- Central housing of a servo joint. Holds motor, gears and board; carries 11.8 N·m; cools a 40 W motor. Dry rooms. 1,000 a year.
- Datum: output-shaft axis in the front seam; (across, up), depth rearwards.
- Covers 43 × 78, up 21.5 to −56.5, at depths 0 and 32. M3 screws: (±12.6, 17.7), (±17.7, −11.5), (±17.7, −46.7). Rear dowels 2.5 at (±18.2, 3).
- Shaft bearing 10 × 19 × 5, front at 6.8, wave washer 0.6 behind; 8 mm shaft tail continues to the board.
- Gear pins 4.53 at (5.5, −21.3), 3.03 at (−5.5, −32.4), feet at 9.8. Gears reach back to 6.7; wheels up to 25.4 across on the thicker pin, 25.0 on the thinner.
- Motor 28 × 28 at (2, −35.9), face at 11.3, pilot 7.96, M3 threads 9.5 above and below.
- Board 29.6 × 30.8, top at 13.8, with a tongue 15 wide up to 20.5 under the sockets, face at 30.3, M2 screws at (±12.6, 11.2) and (±12.6, −14.2); sockets 15 × 4.4 open upwards.

Motor, bearing and gear pins must keep their distances, so one piece holds them all. It is milled from 6061-T6 flat bar from both sides, which needs no die and conducts the motor's heat, then anodised black.

A wall 4.5 mm thick separates gears from motor. The motor's pilot sits in an 8 mm hole, and its screws are countersunk from the gear side because the gears run 0.1 mm above that face. The pin seats are 3.1 mm deep, which leaves 1.4 mm over the motor.

The gear room is 38 mm wide, with 2.5 mm side walls. It narrows to 29.8 mm beside the middle and lowest screws to leave metal for their threads. Its corners have a 3.5 mm radius for the cutter.

The bearing seat is 0.01 mm larger than the ring, so the wave washer can push the ring forward. This seat and those of the pins and dowels must be masked for anodising: a film of 10 µm grows about 5 µm on each side and would take up that 0.01 mm. The board's recess is 1 mm deeper between the screw rows, so the board touches only near its screws.

The model, in FreeCAD:

```python
"""Middle case. Seam of the output (front) cover at z = 0, output side up, so depth is -z.
Names in _H are heights above a plane 15 behind that seam; only SEAM_IDLE_H, the rear seam, counts down from it."""

import math
import FreeCAD as App
import Part
from FreeCAD import Vector

CASE_DEPTH = 43             # across the shaft
CASE_TOP = 21.5             # from the shaft to the top
CASE_BOTTOM = -56.5
CASE_EDGE = 1.5
SEAM_OUT_H = 15             # seam of the output cover
SEAM_IDLE_H = 17            # seam of the idler cover, on the other side
CASE_SCREWS = [(u, v) for u, v in ((12.6, 17.7), (17.7, -11.5), (17.7, -46.7)) for u in (u, -u)]
M3_FREE = 3.4
CORE_CUT = 9.5              # depth of the tapped holes for the case screws
MODULE_1, MOTOR_TEETH, FIRST_TEETH = 0.4, 13, 62
MODULE_3, SECOND_PINION, THIRD_TEETH = 0.6, 12, 40
MODULE_4, THIRD_PINION, OUTPUT_TEETH = 0.8, 12, 43
PIN_A_U, PIN_B_U, MOTOR_U = 5.5, -5.5, 2


def centre_distance(module, teeth, wheel_teeth):
    return module * (teeth + wheel_teeth) / 2


def below(start, u, distance):
    """The place at u that lies this far from start, below it."""
    return (u, start[1] - math.sqrt(distance ** 2 - (u - start[0]) ** 2))


PIN_A = below((0, 0), PIN_A_U, centre_distance(MODULE_4, THIRD_PINION, OUTPUT_TEETH))
PIN_B = below(PIN_A, PIN_B_U, centre_distance(MODULE_3, SECOND_PINION, THIRD_TEETH))
MOTOR_AT = below(PIN_A, MOTOR_U, centre_distance(MODULE_1, MOTOR_TEETH, FIRST_TEETH))
PIN_A_D = 4.5
PIN_B_D = 3
WALL_H = 8.2                # face of the inner wall, towards the gears
PIN_SEAT = 3.1              # depth of the pins' seats in the inner wall
PRESS = 0.03
RING_SLIP = 0.01            # the rear bearing's outer ring slides in its seat
MOTOR_FACE_H = 3.7
PILOT_D = 8
SUNK_HEAD = 6.8
MOTOR_SCREWS = 19           # circle of the two screws
REAR_BEARING = (10, 19, 5)           # 6800
PRELOAD_T = 0.6             # wave washer behind the outer ring of the rear bearing, as fitted
BOARD_SINK = 1.7            # the board lies in the middle case
BOARD_W, BOARD_LOW, BOARD_HIGH = 29.6, -17, 13.8
BOARD_PLAY, BOARD_CUT = 0.2, 5.5
BOARD_SCREWS = [(u, v) for v in (-14.2, 11.2) for u in (12.6, -12.6)]
BOARD_RELIEF, RELIEF_TOP, RELIEF_LOW = 1, 8.2, -11.7    # the board touches the case at its screws only
PARTS_W, PARTS_LOW, PARTS_FLOOR_H = 20.8, -17.5, 1      # room above the motor
SOCKET_T = 4.4


def circles(places, diameter, amount, height=0):
    """Equal cylinders from this height, up or down by amount."""
    low = min(height, height + amount)
    return [Part.makeCylinder(diameter / 2, abs(amount), Vector(u, v, low)) for u, v in places]


def rounded(solid, radius):
    """The solid with its upright edges rounded."""
    return solid.makeFillet(radius, [e for e in solid.Edges if e.BoundBox.ZLength > 0.1])


def plate(width, top, bottom, radius, amount, height=0):
    """A rounded block about v, from this height up or down by amount."""
    corner = Vector(-width / 2, bottom, min(height, height + amount))
    return rounded(Part.makeBox(width, top - bottom, abs(amount), corner), radius)


ROOM_WIDE, ROOM_NARROW, ROOM_R = 19, 14.9, 3.5
ROOM_TOP, ROOM_BOTTOM = 14, -54
ROOM_SIDE = (-9.2, -19.9, -44.5)    # beside the middle screws from, to; beside the lowest ones from


def room(amount, top=ROOM_TOP, height=0):
    step = ROOM_WIDE - ROOM_NARROW
    beside, past, lowest = ROOM_SIDE
    side = [(ROOM_WIDE, past - step), (ROOM_WIDE, lowest + step), (ROOM_NARROW, lowest), (ROOM_NARROW, ROOM_BOTTOM)]
    if top > past:
        side = [(ROOM_NARROW, past)] + side
    if top > beside:
        side = [(ROOM_WIDE, beside + step), (ROOM_NARROW, beside)] + side
    side = [(side[0][0], top)] + (side if top > past else side[1:])
    outline = side + [(-u, v) for u, v in reversed(side)]
    low = min(height, height + amount)
    points = [Vector(u, v, low) for u, v in outline + outline[:1]]
    solid = Part.Face(Part.makePolygon(points)).extrude(Vector(0, 0, abs(amount)))
    return rounded(solid, ROOM_R)


WHEEL_ROOM_D = 25.8
MOTOR_ROOM_TOP = -20.5
CASE_LENGTH = SEAM_OUT_H + SEAM_IDLE_H
WALL_Z = WALL_H - SEAM_OUT_H                            # floor of the gear room in the middle case
REAR_LIP_D = 15
REAR_CORE_CUT = 7
LOCATORS = [(18.2, 3), (-18.2, 3)]
LOCATOR_D = 2.5
LOCATOR_SEAT = 3
SOCKET_SLOT_W, SLOT_LOW, SOCKET_PLAY = 15.3, 9.5, 0.2

rear = -CASE_LENGTH
part = plate(CASE_DEPTH, CASE_TOP, CASE_BOTTOM, CASE_EDGE, rear)

# gear room, seats of the rear bearing and of the pins
cuts = [room(WALL_Z)]
cuts += circles([PIN_A], WHEEL_ROOM_D, WALL_Z)
cuts += circles([(0, 0)], REAR_BEARING[1] + RING_SLIP, WALL_Z - REAR_BEARING[2] - PRELOAD_T)
cuts += circles([(0, 0)], REAR_LIP_D, rear)
for at, d in ((PIN_A, PIN_A_D), (PIN_B, PIN_B_D)):
    cuts += circles([at], d, WALL_Z - PIN_SEAT)

# motor: room from the rear, pilot and two countersunk screws
cuts.append(room(MOTOR_FACE_H + SEAM_IDLE_H, MOTOR_ROOM_TOP, rear))
cuts += circles([MOTOR_AT], PILOT_D, rear)
motor_screws = [(MOTOR_AT[0], MOTOR_AT[1] + s * MOTOR_SCREWS / 2) for s in (1, -1)]
cuts += circles(motor_screws, M3_FREE, rear)
sink = (SUNK_HEAD - M3_FREE) / 2    # depth of a 90 degree countersink
for u, v in motor_screws:
    cuts.append(Part.makeCone(M3_FREE / 2, SUNK_HEAD / 2, sink, Vector(u, v, WALL_Z - sink)))

# room for the board's parts, seat of the board, mouth of the sockets
cuts.append(plate(PARTS_W, ROOM_TOP, PARTS_LOW, ROOM_R, SEAM_IDLE_H + PARTS_FLOOR_H, rear))
cuts.append(plate(BOARD_W + 2 * BOARD_PLAY, BOARD_HIGH + BOARD_PLAY, BOARD_LOW - BOARD_PLAY, 2, BOARD_SINK, rear))
cuts.append(plate(BOARD_W + 2 * BOARD_PLAY, RELIEF_TOP, RELIEF_LOW, 2, BOARD_SINK + BOARD_RELIEF, rear))
cuts.append(Part.makeBox(SOCKET_SLOT_W, CASE_TOP - SLOT_LOW, BOARD_SINK + SOCKET_T + SOCKET_PLAY,
                         Vector(-SOCKET_SLOT_W / 2, SLOT_LOW, rear)))

# screws and locating pins
cuts += circles(CASE_SCREWS, 3, -CORE_CUT)
cuts += circles(CASE_SCREWS, 3, REAR_CORE_CUT, rear)
cuts += circles(BOARD_SCREWS, 2, BOARD_SINK + BOARD_CUT, rear)
cuts += circles(LOCATORS, LOCATOR_D - PRESS, LOCATOR_SEAT, rear)

for tool in cuts:
    part = part.cut(tool)

result = part.removeSplitter()
Part.show(result)
```
